- Covers the lower end of a small quadcopter's motor and keeps the motor from working out of its socket.
- Datum: the motor's axis at its lower end face; heights up from there.
- Motor can: 8.5 mm across, 5 g, warm in use. A socket holds it from +13.9 to +20 by friction only.
- Two 0.7 mm leads leave the end face, dip to -2.3, turn outboard and rise beside the can.
- The leg that surrounds it has its floor at -7.45. Inboard, a toe wall stands 4.4 mm from the axis, up to -5. All other walls are at least 5.3 mm away.
- Worst load: 2 N downward from the motor in a hard landing.
- It goes on by hand, without glue or screws.
- 200,000 a year.

A friction socket can let go, so the cup acts as a prop. It reaches down to -7.05, 0.4 mm above the leg's floor. If the motor slips, it lands there with most of its 6.1 mm of socket grip left.

The can's end sits on a ledge, which carries the 2 N. Above it the bore is 8.3 mm for an 8.5 mm can. A slit down one side lets the 0.7 mm wall spread as the cup is pushed on. The same slit, 2 mm wide at its foot and reaching to -3.3, lets the leads out below the can, so they are not trapped.

The cup is 9.8 mm across at the top. A straight cup of that radius, 4.9 mm, would hit the toe wall at 4.4 mm, so the lower part tapers to a 6.8 mm base.

PA6 suits a springy grip on a warm can. The cup is moulded, and the slit widens upward so that it leaves the tool without a slide.

CAD program (CadQuery, mm):

```python
"""Motor cup. Grips the can's end, and lands on the leg's floor before the motor can leave its socket.

Z counts up from the ground that the quadcopter stands on: the can's lower end face, the brief's datum, is at z = 9.6.
"""

import cadquery as cq

CRUSH = 0.1  # by which a rib or slit cup bites on each side of what it holds
RIM = 30.4
PROUD = 0.8
FLOOR = RIM - PROUD  # height of the motor's upper end
MOTOR_D = 8.5
MOTOR_L = 20
CUP_D, CUP_TOP, CUP_WALL, CUP_SLIT = 9.8, 13.3, 0.75, (2, 6.3)
PAD_T = 1.0
TOE = 4.6
LEG_WALL = 1.15
CUP_BOTTOM = PAD_T + LEG_WALL + 0.4  # clear of the leg's floor


def rounded(corners):
    """A sketch through corners (x, y) or (x, y, radius)."""
    face = cq.Sketch().polygon([c[:2] for c in corners + corners[:1]])
    for x, y, *radius in corners:
        if radius:
            face = face.reset().vertices(cq.selectors.NearestToPointSelector((x, y, 0))).fillet(radius[0])
    return face.reset()


def turned(profile):
    """A solid about Z from corners (radius, z) or (radius, z, edge radius)."""
    return cq.Workplane("XZ").placeSketch(rounded(profile)).revolve(360, (0, 0, 0), (0, 1, 0))


def cup_slit():
    half, bottom = CUP_SLIT[0] / 2, CUP_SLIT[1]
    profile = rounded([(-half, bottom, 0.5), (half, bottom, 0.5), (half + 0.4, CUP_TOP + 1), (-half - 0.4, CUP_TOP + 1)])
    return cq.Workplane("XZ").placeSketch(profile).extrude(-CUP_D)


out, grip, ledge = CUP_D / 2, MOTOR_D / 2 - CRUSH, FLOOR - MOTOR_L
cup = turned([(0, CUP_BOTTOM), (out - 1.5, CUP_BOTTOM, 0.8), (out - 0.15, TOE + 2, 6), (out, CUP_TOP), (grip + 0.25, CUP_TOP), (grip, CUP_TOP - 0.6), (grip, ledge),
              (grip - 0.35, ledge), (grip - 0.4, TOE + 2), (out - 2.2, CUP_BOTTOM + CUP_WALL + 0.1), (0, CUP_BOTTOM + CUP_WALL + 0.1)])

result = cup.cut(cup_slit())
```
